The lifting levers of a field robot turn with a 16 mm shaft, driven by a worm wheel that must slip when the robot falls on them. Design the hub that joins wheel and shaft. Distances are from the wheel's mid-plane.

- Wheel: bore 25 mm, 14 mm wide, with friction faces from 38 to 52 mm across on both sides.
- Beyond +7 mm follow a 5 mm pressure ring with three inward tabs, 5.7 mm wide and reaching radius 10.7 mm, at 90, 180 and 270° from the key; a disc spring of 25.4 mm bore, 3.3 mm high under load; and a nut M25 x 1.5, 7 mm long.
- Spring force 11.7 kN; slip at up to 64 N m.
- Shaft key: 5 x 5 x 20 mm.
- Fixed bush flanges at -17 and +28 mm locate the hub endways.
- It runs in grease. One per robot, 40 a year.

All the slipping torque leaves through one key. At 64 N m it pushes with 64/0.008 = 8 kN on 15 x 2 mm of key, or 267 MPa. That calls for alloy steel, turned from bar and broached.

A 52 mm flange backs the wheel's whole friction face, with a cone behind it to carry the spring's 11.7 kN into the barrel. The wheel turns on a 25 mm journal. The same diameter runs on as the thread, so wheel, ring, spring and nut all go on from one end.

Three slots, 6 mm wide and 2 mm deep, are open at that end and take the pressure ring's tabs. The ring therefore turns with the hub, and a slipping wheel cannot unscrew the nut.

The hub is 44.8 mm long between flanges 45 mm apart, so the wheel stays under its worm within 0.2 mm. The thinnest place is 0.4 mm, over the keyway's corners at the nut's end, which only bears on the bush.

The model, in CadQuery:

```python
"""Clutch hub; the wheel's mid-plane lies at z = -30, and the nut's end points to +Z."""

import cadquery as cq

KEY_W = 5
KEYWAY_DEPTH = 2.3
SHAFT_D = 16
CLUTCH_Z, CLUTCH_D, BORE_DEPTH = -30, 25, 48
CLUTCH_W = 14
CLUTCH_LAND = (38, 52)
TAB_ANGLES = (90, 180, 270)
WHEEL_BUSH_T = 1
SPINDLE_BACK = -1

r, land, face = CLUTCH_D / 2, CLUTCH_LAND[1] / 2, CLUTCH_Z - CLUTCH_W / 2
low, top = WHEEL_BUSH_T + 0.1 - BORE_DEPTH, SPINDLE_BACK - WHEEL_BUSH_T - 0.1  # the bushes' flanges keep the wheel under its worm
bore = SHAFT_D / 2 + 0.01

# M25 x 1.5 for the ring nut
outline = [
    (bore, low + 0.5), (bore + 0.5, low),
    (13 - 0.5, low), (13, low + 0.5),
    (13, face - 6), (land, face - 4),
    (land, face - 0.3), (land - 0.3, face),
    (r, face),
    (r, -15.8), (11.5, -15.8), (11.5, -13), (r, -13),  # groove
    (r, -5 - 1), (r - 1, -5),
    (11, -5), (11, top),
    (bore + 0.5, top), (bore, top - 0.5),
]
hub = cq.Workplane("XZ").polyline(outline).close().revolve(360, (0, 0, 0), (0, 1, 0))

# Keyway in a hub, DIN 6885.
keyway = cq.Workplane("XY", origin=(0, 0, low)).box(
    SHAFT_D / 2 + KEYWAY_DEPTH, KEY_W, -low, centered=(False, True, False)
)
hub = hub.cut(keyway)

# for the pressure ring's tabs
slot_low, slot_top = CLUTCH_Z + 3.5, 4
slot = (
    cq.Workplane("YZ", origin=(r - 2, 0, (slot_low + slot_top) / 2))
    .slot2D(slot_top - slot_low, 6, 90)
    .extrude(3)
)
for angle in TAB_ANGLES:
    hub = hub.cut(slot.rotate((0, 0, 0), (0, 0, 1), angle))

result = hub
```
